- Supports a small radar speed meter, 110 g, on the deck of a camera turret. The meter looks forward and 36 degrees upward.
- The meter is held by one upright side face, the right one as you look forward, which has two M3 threads 14 mm apart.
- Deck: two M4 threads 18 mm apart, in a line parallel to that face and 20 mm out from it.
- Heights count from the deck, lengths from midway between the deck's threads. The front M3 thread lies 6.5 mm forward and 28.3 mm up; the rear one 4.8 mm back and 20.1 mm up.
- The turret reverses often, so the angle mustn't creep.
- Dry, under a clear dome. Five a year.

An angle of sheet does this with one bend. The upright lies flat against the meter's side, and the foot runs away from it, so both deck screws are open to a key from above.

The 36 degrees are in the two M3 holes themselves. They are cut at their slanted positions, so nobody has to set the angle from nothing. M3 screws have 0.4 mm of play in these 3.4 mm holes, which over 14 mm lets the meter sit up to 1.6 degrees off either way. It is the screws' grip that keeps it from creeping within that, so they need a locking patch and must be driven tight.

I use 2.28 mm 5052, which bends to a 3 mm inside radius without cracking and is ample for 110 g. The upright is 38 mm high and the foot 28 mm long, both 32 mm wide, which leaves at least 4.7 mm of metal round every hole. The bend ends 5.3 mm from the outer faces, and the nearest hole begins 12 mm beyond it. All four holes can therefore be lasered in the flat and stay round.

CAD program (CadQuery, mm):

```python
"""Doppler stand."""

import math
import cadquery as cq

GAUGE_13 = 2.28
GAUGE_11 = 3.04
BEND_R = {GAUGE_13: 3, GAUGE_11: 4}  # inside radius for each sheet
CLEAR = {2: 2.4, 3: 3.4, 4: 4.5, 5: 5.5}  # clearance holes, ISO 273 medium


def polar(radius, angle):
    return radius * math.cos(math.radians(angle)), radius * math.sin(math.radians(angle))


HORN_AT = (-94, 33)
HORN_TILT = 36
RADAR_W = 28
RADAR_SCREWS = (-8, -22)
STAND_T, STAND_X, STAND_W, STAND_H, STAND_FOOT, STAND_SCREWS = GAUGE_13, -81, 32, 38, 28, ((-90, 34), (-72, 34))


def shifted(points, by):
    return [(x + by[0], y + by[1]) for x, y in points]


RADAR_HOLES = shifted([polar(-x, -HORN_TILT) for x in RADAR_SCREWS], HORN_AT)  # (x, z) over the deck; x counts backward from the turret's axis, and the stand's own y forward from STAND_X

stand = (
    cq.Workplane("XZ")
    .polyline([
        (0, 0),
        (STAND_FOOT, 0),
        (STAND_FOOT, STAND_T),
        (STAND_T, STAND_T),
        (STAND_T, STAND_H),
        (0, STAND_H),
    ])
    .close()
    .extrude(STAND_W / 2, both=True)
    .edges(cq.selectors.NearestToPointSelector((0, 0, 0)))
    .fillet(BEND_R[STAND_T] + STAND_T)
    .edges(cq.selectors.NearestToPointSelector((STAND_T, 0, STAND_T)))
    .fillet(BEND_R[STAND_T])
)

foot_holes = (
    cq.Workplane("XY")
    .pushPoints([(y - RADAR_W / 2, STAND_X - x) for x, y in STAND_SCREWS])
    .circle(CLEAR[4] / 2)
    .extrude(2 * STAND_T, both=True)
)
radar_holes = (
    cq.Workplane("YZ")
    .pushPoints([(STAND_X - x, z) for x, z in RADAR_HOLES])
    .circle(CLEAR[3] / 2)
    .extrude(2 * STAND_T, both=True)
)

result = stand.cut(foot_holes).cut(radar_holes)
```
